A removable tank holds 300 ml of oil at 60 °C on the head of a filling machine, and this piece is its wall. The joint with the tank's bottom is the datum. There the bottom ends in a neck 50 mm outside and 47 mm inside, to be joined without a crevice; the bottom itself holds 13 ml. The tank slides into a heated sleeve of 50.5 mm bore that ends 123 mm above the datum, and through a 51 mm hole at 134 mm. The lid has an M50 x 1 internal thread, 9.5 mm long, and presses a flat gasket, 44 mm inside and 50.5 mm outside, on the wall's top end. Air at up to 1 bar may stand on the oil. Contact is food grade, and the tank is washed between users. Quantity: 300 a year.

The bore follows the neck at 47 mm, which holds 1.735 ml a millimetre. A length of 174 mm gives 302 ml, or 315 ml with the bottom, so a 300 ml fill leaves almost 9 mm free under the lid.

Drawn 304 tube, 50 x 1.5 mm, comes polished and at the right size, so only its ends are machined. The lower end is faced square for a butt weld right through the wall. The upper end has an M50 x 1 thread, 12 mm long, which is more than the lid's, so the lid always reaches the gasket. A 0.4 mm chamfer starts the thread and leaves most of the end face to press on the gasket.

The thread does not stand out from the tube, and stays above the sleeve. The weld goes into the sleeve, with only 0.25 mm of room all round, so its bead is ground flush outside for the tank to slide in. One bar puts under 2 MPa in the plain wall. After welding, the tank is passivated.

The part in FreeCAD (millimetres):

```python
"""Tank tube."""

import FreeCAD as App
import Part
from FreeCAD import Vector

LEAD_IN = 0.4
TANK_D = 50
TANK_WALL = 1.5
TUBE_L = 174


def turned(profile):
    """Revolves a closed profile of (diameter, z) about z."""
    points = [Vector(d / 2, 0, z) for d, z in profile]
    face = Part.Face(Part.makePolygon([*points, points[0]]))
    return face.revolve(Vector(0, 0, 0), Vector(0, 0, 1), 360)


bore = TANK_D - 2 * TANK_WALL
result = turned([(bore, 0), (TANK_D, 0), (TANK_D, TUBE_L - LEAD_IN), (TANK_D - 2 * LEAD_IN, TUBE_L), (bore, TUBE_L)])
Part.show(result)
```
